We need 20,000 covers a year to close a servo's gear room, hold the gears' upper ends and carry the servo in its frame. x from the case's middle, z from the underside; mm.
- Deck below: 40.5×20.5 at z 23.6, lip 38.1×18×0.8.
- Frame: face z 26, Ø4.5 open-ended holes on 48×10.
- x 10.1: bearing 10×2.5, foot z 32.95, 150 N sideways; shaft Ø6; horn above z 36.5. A Ø1.5 pin at radius 6.4, top z 32.3, must stop at ±90° under 111 N.
- Bushes Ø4×1.3, foot z 32.8, at x −0.9 (pin to z 34) and −9.9.
- Wheels: Ø17.4 at x 10.1, to z 30.1; Ø14.2 at −0.9, to 24.2; Ø14.2 at −9.9, to 25.8, then Ø10.4 to 30; Ø13.7 at −0.9, z 30.5–32.5.
- Screws: 2 mm from below at (±17.7, ±7.7), tips z 29.4; 1.6×14 from above at (3, ±8), tips z 19.7.
- Label 10×16. Outdoors, −10 to 60 °C.

Bearing seat, bush seats, stops and mounting ears all belong to one piece, which moulding in PA6-GF30 gives in one shot. Roof and shoulder are 1.1 mm thick. The frame's holes run along z and open to the ends, so the mould needs no slides.

The bearing's pocket is Ø10.02, a push fit, so the cover comes off for gear work. Above it the bore steps to Ø9, so only the outer ring bears. The shaft leaves through a Ø6.3 hole in a boss that ends at z 36.5.

Each stop is a post 1.4 mm thick. A rib backs it against the 111 N and makes it 5.4 mm deep in the direction of the push.

The ears are 2.5 mm thick, 54.5 mm over both, with a rib each. The 2 mm screws reach 5.8 mm into Ø1.6 pilots and form their own thread. The 1.6 mm screws pass through and seat at z 33.7. A shallow frame on the roof takes the label.

The part in build123d (millimetres):

```python
"""Top cover."""

import functools
import math
from build123d import *

case_l = 40.5
case_w = 20.5
case_h = 36.5
cover_z = 23.6
wall = 1.1  # plastic floors and roofs
draft, side_draft = 1.0, 3.0  # the textured faces lean in further
lip_t = 0.8
lead_in = 0.3
output_x, output_span = 10.1, 11.0
motor_span = 9.0
centre_x = output_x - output_span
motor_x = centre_x - motor_span
ear_l, ear_z, ear_t, ear_r = 54.5, 26.0, 2.5, 2.3
mount_x, mount_y, mount_d, mount_slot, slot_r = 48.0, 10.0, 4.5, 2.2, 0.4  # standard servo mount, 48 x 10
ear_rib_x, ear_rib_w, ear_rib_h = 25.1, 1.4, 0.8
shoulder_z, shoulder_end_z, shoulder_bend_x, shoulder_bevel = 32.0, 30.4, -3.0, 1.5
roof_z, roof_w, platform_d, slope_x = 34.5, 18.4, 19.2, -15.1
panel_x, panel_w, panel_depth = -19.3, 16.0, 0.6
boss_d, boss_z, crown_d, shaft_hole_d = 13.0, 35.9, 11.3, 6.3
ribs, rib_reach, rib_w, rib_h = 6, 8.75, 1.1, 0.5
pin_boss_d = 4.7
frame_x, frame_l, frame_w, frame_h, frame_t, frame_depth = -7.65, 12.1, 17.4, 0.7, 0.6, 0.3
edge_r = 0.3
cover_room_l, cover_room_w = 38.2, 18.1
ceiling_z, ledge_z = roof_z - wall, shoulder_z - wall
post_t, post_y, buttress_l = 1.4, 5.3, 5.4  # travel stops, clear of the upper bearing's way in, each backed by a rib that takes the 111 N of a stall
top_screw_x, top_screw_y, top_screw_z, top_well_d = 3.0, 8.0, 33.7, 3.8
small_clear_d = 1.7
small_boss_d = 3.2
case_screw_x = 17.7
case_screw_y = 7.7
case_pilot_d = 1.6
case_pilot_z = 30.1
corner_r = 1.8
mesh_1 = (0.3, 14, 46, 0.3, 0.07)  # motor to gear 1
pinion_thinning = 0.02
pin_d = 2.0
centre_pin_l = 12
pin_play = 0.3
bush_d, bush_h, bush_grip, deck_bush_z = 4.0, 1.3, 0.04, 22.0
thrust = 0.1  # a pinion stands proud of its wheel and takes the end load
end_float, gear_gap, output_gap = 0.2, 0.5, 0.4  # of each stack of gears, and the room between faces that pass each other
wheel_1_t = 0.8
wheel_2_t = 1.1
wheel_3_t = 2.0
output_t = 3.8
gear_1_z = deck_bush_z + bush_h
wheel_2_z = gear_1_z + thrust + wheel_1_t + gear_gap
gear_3_z = output_z = wheel_2_z + wheel_2_t + gear_gap
wheel_3_z = output_z + output_t + output_gap
gears_top_z = wheel_3_z + wheel_3_t + thrust
cover_bush_z = gears_top_z + end_float
bearing_d = 10
bearing_w = 2.5
upper_bearing_z = 32.95
ring_t = 0.5
end_play = 0.1
output_play = 0.15  # along the axis, between deck and cover
stop_radius = 6.4
stop_pin_d = 1.5
seat_play = 0.02
skirt_draft = 0.5
UP = (Align.CENTER, Align.CENTER, Align.MIN)
corners = [(i * case_screw_x, j * case_screw_y) for i in (-1, 1) for j in (-1, 1)]
top_screws = [(top_screw_x, j * top_screw_y) for j in (-1, 1)]


def level(z):
    return Plane.XY.offset(z)


def lean(height, angle):
    return height * math.tan(math.radians(angle))


def places(points, z):
    return [(x, y, z) for x, y in points]


def disc(d):
    with BuildSketch() as outline:
        Circle(d / 2)
    return outline.sketch


def slot(length, width):
    with BuildSketch() as outline:
        SlotOverall(length, width)
    return outline.sketch


def tile(length, width, radius):
    with BuildSketch() as outline:
        RectangleRounded(length, width, radius)
    return outline.sketch


def corner_pads(radius):
    """A pad round each case screw that runs out into its corner."""
    reach = 6
    with BuildSketch() as pads:
        with GridLocations(2 * (case_screw_x - radius) + reach, 2 * (case_screw_y - radius) + reach, 2, 2):
            RectangleRounded(reach, reach, radius)
    return pads.sketch


def wheel_of(mesh):
    return mesh[0], mesh[2], -mesh[3], round(mesh[4] - pinion_thinning, 3)


def tip_d(gear):
    module, teeth, shift, _ = gear
    return module * (teeth + 2 + 2 * shift)


cover_foot_x = case_l / 2 - lean(ear_z - cover_z, side_draft)  # the end walls lean away under the ears
cover_top_x = case_l / 2 - lean(shoulder_end_z - ear_z, draft)


def cover_outside():
    """The lower body: an end view that leans in, cut to the side view with its falling shoulder."""
    top_y = case_w / 2 - lean(roof_z - cover_z, side_draft)
    with BuildPart() as body:
        with BuildSketch(Plane.YZ):
            Polygon((-case_w / 2, cover_z), (case_w / 2, cover_z), (top_y, roof_z), (-top_y, roof_z), align=None)
        extrude(amount=case_l, both=True)
        with BuildSketch(Plane.XZ):
            with BuildLine():
                Polyline((-cover_top_x, shoulder_end_z), (-case_l / 2, ear_z), (-cover_foot_x, cover_z), (cover_foot_x, cover_z), (case_l / 2, ear_z),
                         (cover_top_x, shoulder_end_z), (cover_top_x - shoulder_bevel, shoulder_z), (shoulder_bend_x, shoulder_z))
                TangentArc((shoulder_bend_x, shoulder_z), (-cover_top_x, shoulder_end_z), tangent=(-1, 0))
            make_face()
        extrude(amount=case_w, both=True, mode=Mode.INTERSECT)
        fillet([e for e in body.edges() if e.center().Z > shoulder_end_z - 0.01 and (abs(e.center().Y) > 1 or e.center().X < -case_l / 3)], edge_r / 2)
    return body.part


def cover_roof(inset=0.0):
    """The raised roof with its round platform and its slope; with an inset, the room under it."""
    base_z, top_z = ear_z + ear_t, roof_z - inset
    grow = lean(shoulder_z - base_z, side_draft)
    foot_x = -cover_top_x + edge_r
    with BuildPart() as roof:
        with BuildSketch(level(base_z)):
            with Locations((output_x, 0)):
                Rectangle(case_l, roof_w + 2 * (grow - inset), align=(Align.MAX, Align.CENTER))
                Circle(platform_d / 2 + grow - inset)
        extrude(amount=top_z - base_z, taper=side_draft)
        with BuildSketch(Plane.XZ):
            with Locations((inset * 0.9, -inset)):
                Polygon((foot_x, base_z), (case_l, base_z), (case_l, case_h), (slope_x, case_h), (slope_x, roof_z), (foot_x, shoulder_end_z), align=None)
        extrude(amount=case_w, both=True, mode=Mode.INTERSECT)
        fillet([e for e in roof.edges() if e.center().Z > shoulder_end_z + 1 - inset and (e.center().Z > top_z - 0.01 or e.center().X < slope_x)], edge_r)
    return roof.part


def raised(outline, z, height, radius):
    """A rib, pad or boss with draft and a rounded top edge."""
    with BuildPart() as pad:
        with BuildSketch(level(z)):
            add(outline)
        extrude(amount=height, taper=side_draft)
        fillet(pad.edges().group_by(Axis.Z)[-1], radius)
    return pad.part


@functools.cache
def cover_room():
    """The gear room, less what stands in it."""
    end_x, end_z = cover_room_l / 2, shoulder_end_z - wall
    top_x = end_x - lean(end_z - cover_z, draft)
    top_y = cover_room_w / 2 - lean(ledge_z - cover_z, draft)
    with BuildPart() as room:
        with BuildSketch(Plane.YZ):
            Polygon((-cover_room_w / 2, cover_z), (cover_room_w / 2, cover_z), (top_y, ledge_z), (-top_y, ledge_z), align=None)
        extrude(amount=case_l, both=True)
        with BuildSketch(Plane.XZ):
            with BuildLine():
                Polyline((-top_x, end_z), (-end_x, cover_z), (end_x, cover_z), (end_x - lean(shoulder_end_z - cover_z, draft), shoulder_end_z),
                         (cover_top_x - shoulder_bevel, ledge_z), (shoulder_bend_x, ledge_z))
                TangentArc((shoulder_bend_x, ledge_z), (-top_x, end_z), tangent=(-1, 0))
            make_face()
        extrude(amount=case_w, both=True, mode=Mode.INTERSECT)
        add(cover_roof(wall))
        # bosses of the case screws and tubes of the top screws
        with BuildSketch(level(ceiling_z)):
            add(corner_pads(corner_r + lean(ceiling_z - cover_z, draft)))
            with Locations(*top_screws):
                Circle(small_boss_d / 2 + lean(ceiling_z - cover_z, draft))
        extrude(amount=cover_z - ceiling_z, taper=draft, mode=Mode.SUBTRACT)
        with Locations(*places(top_screws, top_screw_z - lip_t)):
            Cylinder(top_well_d / 2 + lip_t, wall, align=UP, mode=Mode.SUBTRACT)
        # bosses of the pin bushes, ring of the bearing, travel stops
        with Locations((centre_x, 0, cover_bush_z + thrust), (motor_x, 0, cover_bush_z + thrust)):
            Cylinder(bush_d / 2 + lip_t, bush_h, align=UP, mode=Mode.SUBTRACT)
        with Locations((output_x, 0, upper_bearing_z)):
            Cylinder(bearing_d / 2 + wall, wall, align=UP, mode=Mode.SUBTRACT)
        with BuildSketch(level(ledge_z)):
            with Locations(*((output_x - (stop_pin_d + post_t) / 2, j * (post_y + case_w / 2) / 2) for j in (-1, 1))):
                Rectangle(post_t, case_w / 2 - post_y)
            with Locations(*((output_x - stop_pin_d / 2, j * stop_radius) for j in (-1, 1))):
                Rectangle(buttress_l, wall, align=(Align.MAX, Align.CENTER))
        extrude(amount=ceiling_z - ledge_z, mode=Mode.SUBTRACT)
        # wheel 1 passes the tubes
        with Locations((centre_x, 0, cover_z)):
            Cylinder(tip_d(wheel_of(mesh_1)) / 2 + lead_in, wheel_2_z + lead_in - cover_z, align=UP)
        # seats and holes
        with Locations(*places(corners, cover_z)):
            Cylinder(case_pilot_d / 2, case_pilot_z - cover_z, align=UP)
            Cone(case_pilot_d / 2 + lead_in, case_pilot_d / 2, lead_in, align=UP)
        with Locations((centre_x, 0, cover_bush_z), (motor_x, 0, cover_bush_z)):
            Cylinder((bush_d - bush_grip) / 2, bush_h, align=UP)
        with Locations((centre_x, 0, cover_bush_z + thrust), (motor_x, 0, cover_bush_z + thrust)):
            Cone((bush_d - bush_grip + lead_in) / 2, (bush_d - bush_grip) / 2, lead_in, align=UP)
        with Locations((centre_x, 0, cover_bush_z)):
            Cylinder(pin_d / 2 + end_play, deck_bush_z + centre_pin_l + pin_play - cover_bush_z, align=UP)
        pocket_r, pocket_h = (bearing_d + seat_play) / 2, bearing_w + output_play
        with Locations((output_x, 0, upper_bearing_z)):
            Cylinder(pocket_r, pocket_h, align=UP)
            Cone(pocket_r + lead_in, pocket_r, lead_in, align=UP)
            Cylinder(bearing_d / 2 - ring_t, pocket_h + end_play, align=UP)
            Cylinder(shaft_hole_d / 2, case_h - upper_bearing_z, align=UP)
    return room.part


@functools.cache
def make_top_cover():
    ear_top_z = ear_z + ear_t
    mounts = [(i * mount_x / 2, j * mount_y / 2) for i in (-1, 1) for j in (-1, 1)]
    with BuildPart() as cover:
        # ears, with slotted holes and a rib each
        with BuildSketch(level(ear_z)):
            RectangleRounded(ear_l, case_w - 2 * lean(ear_z - cover_z, side_draft), ear_r)
        extrude(amount=ear_t, taper=side_draft)
        with BuildSketch(level(ear_top_z)):
            for x, y in mounts:
                with Locations(Location((x, y), 0 if x > 0 else 180)):
                    Circle(mount_d / 2 + lean(ear_t, draft))
                    Rectangle(mount_d, mount_slot + 2 * lean(ear_t, draft), align=(Align.MIN, Align.CENTER))
        extrude(amount=-ear_t, taper=draft, mode=Mode.SUBTRACT)
        fillet([e for e in cover.edges() if ear_z + 1 < e.center().Z < ear_top_z - 1 and abs(e.center().X) > ear_l / 2 - slot_r and abs(e.center().Y) < mount_y / 2 + mount_d / 2], slot_r)
        chamfer(cover.edges().group_by(Axis.Z)[-1], edge_r / 2)
        add(raised(slot(2 * ear_rib_x, ear_rib_w), ear_top_z, ear_rib_h, edge_r))
        add(cover_outside())
        add(cover_roof())
        # sunk panel in the slope
        panel_z = shoulder_end_z + (roof_z - shoulder_end_z) * (panel_x + cover_top_x - edge_r) / (slope_x + cover_top_x - edge_r) - panel_depth
        with BuildSketch(Plane.XZ):
            Polygon((panel_x, panel_z), (slope_x, roof_z - edge_r / 2), (slope_x + edge_r, case_h), (panel_x - edge_r, case_h), align=None)
        extrude(amount=panel_w / 2, both=True, mode=Mode.SUBTRACT)
        # stepped bearing boss with its ribs, and the boss over the centre pin
        with Locations((output_x, 0)):
            add(raised(disc(boss_d), roof_z, boss_z - roof_z, edge_r))
            add(raised(disc(crown_d), boss_z, case_h - boss_z, edge_r))
            with PolarLocations(0, ribs // 2, 0, 180):
                add(raised(slot(2 * rib_reach, rib_w), roof_z, rib_h, edge_r / 2))
        with Locations((centre_x, 0)):
            add(raised(disc(pin_boss_d), roof_z, rib_h, edge_r / 2))
        with Locations((centre_x + output_span / 4, 0)):
            add(raised(slot(output_span / 2, rib_w), roof_z, rib_h, edge_r / 2))
        # label frame
        with Locations((frame_x, 0)):
            add(raised(tile(frame_l, frame_w, frame_t), roof_z, frame_h, edge_r / 2))
        with BuildSketch(level(roof_z + frame_h)):
            with Locations((frame_x, 0)):
                RectangleRounded(frame_l - 2 * frame_t, frame_w - 2 * frame_t, frame_t)
        extrude(amount=-frame_depth, taper=side_draft, mode=Mode.SUBTRACT)
        # seats of the top screws, open to the sides
        with Locations(*places(top_screws, ledge_z)):
            Cone(top_well_d / 2 - 0.1, top_well_d / 2 - 0.15, top_screw_z - ledge_z, align=UP)
        with Locations(*places(top_screws, top_screw_z)):
            Cone(top_well_d / 2 - 0.05, top_well_d / 2 + 0.05, rib_h + roof_z - top_screw_z, align=UP, mode=Mode.SUBTRACT)
        with Locations(*places(top_screws, cover_z)):
            Cone(small_clear_d / 2, small_clear_d / 2 + lean(top_screw_z - cover_z, skirt_draft), top_screw_z - cover_z, align=UP, mode=Mode.SUBTRACT)
        add(cover_room(), mode=Mode.SUBTRACT)
    return cover.part


result = make_top_cover()
```
